Behind the engine of a mower deck, the space that houses two drive belts has to be closed against clippings and hands. Heights are from the deck plate and widths from the centreline. The engine plate's flange hangs down to 115 mm and has M6 nuts at ±280 mm, 129 mm up; the plate's top is at 153 mm. Upright side plates stand at ±395 mm; their rear edges are flush with the flange's rear face, but slope forward over the lowest 60 mm, by 30 mm at the deck. A lagged exhaust pipe, 40 mm across, passes through at 255 mm to one side, 32 mm up, and is already in place when this guard goes on. It comes off for belt changes and carries no load but its own. 200 a year.

A guard with no load can be thin: 1.5 mm aluminium 5052, laser cut and bent at two places, weighing under half a kilogram. Beside a hot pipe it is left bright, so there is no paint to scorch.

It is 784 mm wide, which leaves 3 mm at each side plate. It runs from 2 to 145 mm above the deck, so it doesn't rub on the deck plate and laps the flange by 30 mm. Two 7 mm holes give the M6 screws some room for weld error.

The pipe sets the first special feature. A slot 48 mm wide, open at the bottom, lets the apron drop over the fitted pipe. It leaves 4 mm each side of the lagging and 15 mm above it, and its top corners are rounded to 16 mm.

The side plates set the second. Where they slope forward, a flat apron would leave a three-cornered hole 30 mm wide at the deck and 60 mm high at each end, which lets in fingers and clippings. So each lower end has an ear, bent forward inside the side plate with the same 3 mm gap. The ear reaches 33 mm forward at its foot and laps the sloping edge by 4 mm. It ends 66 mm above the deck, where it is still 8 mm deep, so that the press brake can hold it; a 2 mm slit above it keeps the bend from tearing the sheet.

The ears have to pass under the flange while the apron is held above the pipe. Its lower edge must rise just over 50 mm to clear the lagging. With the sheet 12 mm behind the flange, the part of an ear that lies under the flange is at most 44 mm up, so there is room to lift the apron by 70 mm. It then drops over the pipe and slides forward against the flange.

The part in build123d (millimetres):

```python
"""Rear apron."""

from functools import cache
from build123d import *

clear = {3: 3.4, 4: 4.5, 5: 5.5, 6: 6.6, 8: 9, 10: 11, 12: 13.5, 16: 17}  # clearance holes
deck_top = 120
engine_z = 273
plate_t = 4
plate_half = 392
guard_t = 1.5
cover_half = 190
cover_top = 197
apron_screws = (-280, 280)
apron_screw_z = -24
pipe_x = 255
pipe_d = 32
pipe_zs = (167, 150)
wrap_t = 4
SIDES = (1, -1)  # left, right
ear = [(66, 8), (44, 12), (2, 33)]  # height above the deck, and reach forward of the sheet: laps the side plate's sloping edge
ear_root, ear_slit = 5, 2  # the slit above an ear runs in past its bend
BASE = (Align.CENTER, Align.CENTER, Align.MIN)


def rod(d, z0, z1, at=((0, 0),), mode=Mode.ADD):
    """Round bosses along z."""
    with Locations(*[(x, y, min(z0, z1)) for x, y in at]):
        Cylinder(d / 2, abs(z1 - z0), align=BASE, mode=mode)


def bore(d, z0, z1, at=((0, 0),)):
    rod(d, z0, z1, at, Mode.SUBTRACT)


def block(xs, ys, zs, r=0, mode=Mode.ADD):
    """A block between those limits, its upright edges rounded to r."""
    with BuildSketch(Plane((sum(xs) / 2, sum(ys) / 2, min(zs)))) as plan:
        w, h = abs(xs[1] - xs[0]), abs(ys[1] - ys[0])
        RectangleRounded(w, h, r) if r else Rectangle(w, h)
    extrude(plan.sketch, abs(zs[1] - zs[0]), mode=mode)


def apron(notched):
    """Closes the belt room under the engine plate; its y is the height above the cutting edge."""
    with BuildPart() as sheet:
        block((-plate_half, plate_half), (deck_top + 2, engine_z - 2 * plate_t), (0, guard_t), 4)
        bore(clear[6] + 0.4, 0, guard_t, [(x, engine_z + apron_screw_z) for x in apron_screws])
        block((pipe_x - pipe_d / 2 - 2 * wrap_t, pipe_x + pipe_d / 2 + 2 * wrap_t), (0, pipe_zs[0] + pipe_d / 2 + wrap_t), (0, guard_t), 16, Mode.SUBTRACT)
        if notched:
            block((5 - cover_half, cover_half - 5), (0, cover_top - 4), (0, guard_t), 8, Mode.SUBTRACT)
    return sheet.part


@cache
def make_rear_apron():
    """An ear at each lower end, bent forward, closes the hole where the side plate slopes."""
    low, high, root = deck_top + ear[-1][0], deck_top + ear[0][0], plate_half - ear_root
    with BuildPart() as ears:
        with BuildSketch(Plane.XZ):  # the bends are two corners of a hollow section
            with Locations((0, plate_half)):
                RectangleRounded(2 * plate_half, 2 * plate_half, 2 * guard_t)
                RectangleRounded(2 * (plate_half - guard_t), 2 * (plate_half - guard_t), guard_t, mode=Mode.SUBTRACT)
        extrude(amount=engine_z, both=True)
        with BuildSketch(Plane.YZ):
            Polygon((low, 0), (high, 0), *[(deck_top + h, guard_t + reach) for h, reach in ear], align=None)
        extrude(amount=plate_half + 1, both=True, mode=Mode.INTERSECT)
        block((-root, root), (0, engine_z), (0, guard_t), mode=Mode.SUBTRACT)
    with BuildPart() as sheet:
        add(apron(False))
        for s in SIDES:
            block((s * root, s * plate_half), (0, high + ear_slit), (0, guard_t), mode=Mode.SUBTRACT)
        add(ears.part)
    return sheet.part


result = make_rear_apron()
```
